The focusing ring of a surveying telescope has to move a lens tube along the sight, 3.5 mm each way. Your part turns the ring's rotation into that movement.

It slides on an anodised aluminium tube of 23.95 mm, between the tube's flange (zero) and a shoulder inside the ring at 11.3 mm. The ring is brass, with an internal thread M34 x 1.5 up to 9.7 mm and a relief of 34.2 mm from there to the shoulder. An M2 pin sticks out of a slot in the tube, at 5.6 mm in mid travel, and reaches a radius of 15.5 mm. The pin moves the lens and keeps your part from turning.

The force is about 2 N. The feel must be smooth from -20 to +50 °C, and no grease may creep to the lenses. One per instrument, 1,500 a year.

Acetal slides on brass and on anodised aluminium without grease, so none can creep from it to the glass. It is turned from rod, thread and bore together.

The length follows from the room. Between flange and shoulder there are 11.3 mm, and 7 mm of that is travel, so at most 4.3 mm is left. The nut is 4 mm long, with the pin in its middle. That leaves 0.1 mm at the flange and 0.2 mm at the shoulder, so the nut never jams against either. At the outer end 2.6 mm of it are still in the thread, ample for 2 N.

The bore is 24.15 mm, 0.2 mm over the tube. A 2.05 mm radial hole takes the pin closely, since play there would be felt as lost motion in the ring. With a pitch of 1.5 mm the full travel takes 2.3 turns each way.

Both fits are wide so that the nut stays smooth from -20 to +50 °C. At +50 °C its thread grows 0.09 mm more than the brass one, and a normal M34 x 1.5 fit may have only 0.03 mm to spare, so it could bind. The whole thread profile is therefore 0.15 mm smaller in diameter, 33.85 mm outside, which leaves 0.06 mm. At -20 °C the bore closes on the tube by 0.08 mm. A bore of 24.05 mm would keep only 0.02 mm, less than the tolerance of a turned acetal bore; this one keeps 0.12 mm.

The price is some lost motion when the ring is reversed: at nominal size up to 0.06 turn at +20 °C, and 0.1 turn at -20 °C.

The model, in build123d:

```python
"""Focus nut, in mid travel. z runs outward along the tube, and the flange's face is at z = 61.5."""

import math
from collections import namedtuple
from build123d import *

Via = namedtuple("Via", "u v")  # in an outline: the point that an arc passes through
RIGHT = (1, 0, 0)
CUT = Mode.SUBTRACT
FOCUS_THREAD = 34  # the ring's
THREAD_PLAY = 0.15  # the nut's whole thread profile is this much smaller in diameter, as acetal outgrows brass when hot
FOCUS_PIN = 67.1
FOCUS_NUT = ([(FOCUS_THREAD - THREAD_PLAY, FOCUS_PIN - 2), (FOCUS_THREAD - THREAD_PLAY, FOCUS_PIN + 2)], [(24.15, FOCUS_PIN - 2), (24.15, FOCUS_PIN + 2)])


def outline(points, plane=Plane.XY, inset=0):
    """A sketch through (u, v) corners. A third number rounds the corner, a Via bends the side into an arc."""
    with BuildSketch() as sketch:
        with BuildLine():
            for before, point, after in zip(points[-1:] + points, points, points[1:] + points[:1]):
                if isinstance(point, Via):
                    ThreePointArc(before[:2], tuple(point), after[:2])
                elif not isinstance(after, Via):
                    Line(point[:2], after[:2])
        make_face()
        for u, v, radius in [p for p in points if len(p) == 3]:
            fillet(sketch.vertices().sort_by_distance((u, v, 0))[0], radius)
        if inset:
            offset(amount=-inset, kind=Kind.INTERSECTION)
    return plane * sketch.sketch


def rod(at, way, d, length, draft=0):
    """A round feature that narrows by its draft on the way."""
    plane = Plane(at, z_dir=way)
    return Solid.make_cone(d / 2, d / 2 - length * math.tan(math.radians(draft)), length, plane) if draft else Solid.make_cylinder(d / 2, length, plane)


def spin(outside, inside=(), mode=Mode.ADD):
    """Revolves an outside and an inside profile, each of (diameter, z) from the bottom up."""
    low, high, inside = outside[0][1], outside[-1][1], list(inside)
    inside = [(0, low)] * (not inside or inside[0][1] > low) + inside + [(0, high)] * (not inside or inside[-1][1] < high)
    revolve(outline([(d / 2, z) for d, z in outside + inside[::-1]], Plane.XZ), Axis.Z, mode=mode)


with BuildPart() as nut:
    spin(*FOCUS_NUT)
    add(rod((11, 0, FOCUS_PIN), RIGHT, 2.05, 7), mode=CUT)

result = nut.part
```
